A stainless tank stands on two feet and would rock forwards and back on slopes, so a flat brace on each side ties its cone to the frame, and this part links cone and brace. The brace is 50 mm high and centred 400 mm above the ground; its rear face lies 124 mm ahead of the tank's axis, with M10 bolts 335 and 372 mm out from the middle. Two more bolts, their middle 575 mm out, hold the brace to the frame. The cone's outer radius grows from 264 mm at 495 mm height to 343 mm at 560 mm, each link takes about 1 kN up or down, liquid runs over it, and twenty are needed a year.

The load is vertical and in the plane of the brace, so a flat plate on edge to the tank is stiff where it matters. It is 6 mm 304 like the tank, laser-cut, and pickled with it after welding.

Its upper edge is cut to the cone between 495 and 560 mm height, which gives a weld 107 mm long. The lug's two bolts pass the brace's bending on, so the lever can reach to the brace's bolts on the frame, 296 mm outside the middle of the weld. There 1 kN bends the joint to at most 296,000 / 11,400 mm³ = 26 N/mm², far below the 210 N/mm² or so at which 304 yields. The long weld spreads the force over the thin cone.

The foot is 50 mm high like the brace and has two 11 mm holes. Two bolts keep brace and lug from turning on each other. Lower corners are rounded by 8 mm and the outer upper one by 20 mm.

CAD program (FreeCAD, mm):

```python
"""Brace lug."""

import FreeCAD as App
import Part
from FreeCAD import Vector
from math import cos, hypot, radians, sin, sqrt, tan

CLEAR = {3: 3.4, 5: 5.5, 6: 6.6, 8: 9, 10: 11, 12: 13.5, 14: 15.5}  # clearance holes, ISO 273 medium
CASTER_X = 1270
FRAME_TOP = 440
CROSS_W = 50
ARM_W = 40
ARM_H = 80
ARM_SWEEP = 36
ARM_END_Y = 860
HEAD_HALF = 47
TANK_X = 905
TANK_R = 365
CONE_T = 3
TANK_LOW = 592
CONE_H = 282
TANK_CONE = [(14, 0), (36, 0, 10), (TANK_R - CONE_T, CONE_H - 12, 12), (TANK_R - CONE_T, CONE_H)]
BRACE_AT = 560
BRACE_W = 50
BRACE_END_Y = 315
BRACE_LUG_T = 6
BRACE_LUG_BOLTS = (335, 372)


def course(points):
    """Closed run of lines and arcs through corners (x, y) or (x, y, radius)."""
    corners, stops = [Vector(p[0], p[1], 0) for p in points], []
    for k, (corner, point) in enumerate(zip(corners, points)):
        if len(point) < 3 or not point[2]:
            stops.append((corner, None, corner))
            continue
        back = (corners[k - 1] - corner).normalize()
        on = (corners[(k + 1) % len(corners)] - corner).normalize()
        half = back.getAngle(on) / 2
        reach = point[2] / tan(half)
        middle = corner + (back + on).normalize() * (point[2] * (1 / sin(half) - 1))
        stops.append((corner + back * reach, middle, corner + on * reach))
    edges = []
    for k, (start, middle, end) in enumerate(stops):
        if middle is not None:
            edges.append(Part.Arc(start, middle, end).toShape())
        goal = stops[(k + 1) % len(stops)][0]
        if (goal - end).Length > 1e-6:
            edges.append(Part.LineSegment(end, goal).toShape())
    return edges


def outline(points):
    return Part.Face(Part.Wire(course(points)))


ARM_Z = FRAME_TOP - ARM_H / 2
ARM_START_Y = HEAD_HALF + ARM_W


def arm_x(y):
    """Where an arm's centre line lies, y from the middle."""
    return CASTER_X - CROSS_W / 2 - (ARM_END_Y - abs(y)) * tan(radians(ARM_SWEEP))


BRACE_X = arm_x(ARM_START_Y) + ARM_W / 2 * cos(radians(ARM_SWEEP)) + BRACE_AT * sin(radians(ARM_SWEEP))
CONE_SLOPE = (TANK_CONE[2][1] - TANK_CONE[1][1]) / (TANK_CONE[2][0] - TANK_CONE[1][0])
CONE_Z = TANK_LOW - CONE_H


def cone_outside(z):
    """Radius of the lower cone's outer face at height z."""
    return TANK_CONE[1][0] + (z - CONE_Z) / CONE_SLOPE + CONE_T * hypot(1, CONE_SLOPE) / CONE_SLOPE


def make_brace_lug():
    """Drawn in front view, from the machine's middle."""
    edge = lambda z: (sqrt(cone_outside(z) ** 2 - (BRACE_X - BRACE_LUG_T - TANK_X) ** 2) + 0.6, z)
    outer, low = BRACE_LUG_BOLTS[1] + 20, ARM_Z - BRACE_W / 2
    profile = outline([(outer, low, 8), (outer, low + BRACE_W, 20), edge(560), edge(495), (BRACE_END_Y - 4, low, 8)])
    lug = profile.extrude(Vector(0, 0, BRACE_LUG_T))
    for y in BRACE_LUG_BOLTS:
        lug = lug.cut(Part.makeCylinder(CLEAR[10] / 2, BRACE_LUG_T + 2, Vector(y, ARM_Z, -1)))
    return lug


result = make_brace_lug()
Part.show(result)
```
